On each flank of a field robot's chassis stand two posts that hold the suspension links, one toward each end. This part ties the two posts of one side together, so that the links' push and pull doesn't part them. Take x from the robot's middle and heights from the soil: the posts' outer faces lie in one plane, and each has three M4 threads, at x = 41, height 50; x = 40, height 83; and x = 57, height 96, mirrored for the other post. A shelf lies above, its underside at 118 mm, and nothing should hang below 40 mm. A driving wheel at the limit of grip puts about 100 N into its lower link, at height 62, and 60 N the other way into the upper, at height 100. It is exposed to soil and wet leaves. Two are needed a year.

The links load this part in its own plane, so a flat sheet does the work. I rout it from 4 mm phenolic laminate, which stands damp soil without a finish and needs no tooling for two pieces.

It is symmetrical, 168 mm long and from 43 to 110 mm high, so the same plate fits either side of the robot. Six 4.5 mm holes take M4 screws into the posts; three to a post, not in line, hold it against turning as well as sliding.

The top edge dips to 90 mm in the middle. There are two curved slots, a short upright slot and a small window. The narrowest section is at the middle, where 17 mm of height is left, or 68 mm2. Even 200 N of straight pull makes only 3 MPa there. The two links work opposite ways at different heights, so they bend the plate too. About the section's centroid, at height 63, that is 60 N x 37 mm + 100 N x 1 mm, or 2.3 N m, if the plate bears it alone. With a second moment of 20,500 mm4 and 27 mm to the top edge, it adds another 3 MPa. The laminate bears well over 50. All inside corners are wider than the 3 mm bit.

The part in FreeCAD (millimetres):

```python
"""Side plate. Drawn with x from the robot's middle and y as the height above the soil; it has a dip in its top edge, two curved slots, a short upright slot and a window."""

import math
import FreeCAD as App
import Part
from FreeCAD import Vector

PLATE = 4
CLEAR = {2.5: 2.9, 3: 3.4, 4: 4.5, 5: 5.5, 6: 6.6}
LOWER_X = 52
BLOCK_FOOT = 45
SIDE_SCREWS = [(41, 50), (40, 83), (57, 96)]
Z = Vector(0, 0, 1)


def line(a, b):
    return Part.LineSegment(a, b).toShape()


def arc(a, b, c):
    return Part.Arc(a, b, c).toShape()


def prism(edges):
    """A plate-thick solid on a closed run of edges."""
    return Part.Face(Part.Wire(edges)).extrude(Z * PLATE)


def outline(points):
    """The closed run of edges through (u, v, corner radius)."""
    corners = []
    for i, (u, v, r) in enumerate(points):
        p = Vector(u, v, 0)
        before = Vector(*points[i - 1][:2], 0) - p
        after = Vector(*points[(i + 1) % len(points)][:2], 0) - p
        before.normalize()
        after.normalize()
        half_angle = before.getAngle(after) / 2
        inward = before + after
        inward.normalize()
        t = r / math.tan(half_angle)
        middle = p + inward * (r / math.sin(half_angle) - r)
        corners.append((p + before * t, middle, p + after * t))
    edges = []
    for i, corner in enumerate(corners):
        edges.append(line(corners[i - 1][2], corner[0]))
        edges.append(arc(*corner))
    return edges


def arc_slot(start, middle, end, width):
    """The closed run of edges of a round-ended slot along an arc."""
    r = width / 2
    centre = arc(start, middle, end).Curve.Center

    def beside(p, distance):
        out = p - centre
        out.normalize()
        return p + out * distance

    def tip(p):
        along = (p - centre).cross(Z)
        along.normalize()
        if along.dot(middle - p) > 0:
            along = along * -1
        return p + along * r

    return [
        arc(beside(start, r), beside(middle, r), beside(end, r)),
        arc(beside(end, r), tip(end), beside(end, -r)),
        arc(beside(end, -r), beside(middle, -r), beside(start, -r)),
        arc(beside(start, -r), tip(start), beside(start, r)),
    ]


half = [(8, 90, 2), (18, 103, 6), (34, 108, 20), (84, 110, 4), (84, 84, 8), (LOWER_X + 16, BLOCK_FOOT - 2, 6)]
plate = prism(outline(half + [(-x, y, r) for x, y, r in reversed(half)]))

cuts = []
for s in (-1, 1):
    cuts.append(prism(arc_slot(Vector(s * 25.5, 84, 0), Vector(s * 22.5, 71, 0), Vector(s * 24.5, 58, 0), 7)))

# short upright slot, 18 x 4 overall
cuts.append(prism([
    line(Vector(2, 69, 0), Vector(2, 83, 0)),
    arc(Vector(2, 83, 0), Vector(0, 85, 0), Vector(-2, 83, 0)),
    line(Vector(-2, 83, 0), Vector(-2, 69, 0)),
    arc(Vector(-2, 69, 0), Vector(0, 67, 0), Vector(2, 69, 0)),
]))

# window, 14 x 12
cuts.append(prism(outline([(-7, 51, 3), (7, 51, 3), (7, 63, 3), (-7, 63, 3)])))

for s in (-1, 1):
    for x, z in SIDE_SCREWS:
        cuts.append(Part.makeCylinder(CLEAR[4] / 2, PLATE, Vector(s * x, z, 0)))

result = plate.cut(cuts)
Part.show(result)
```
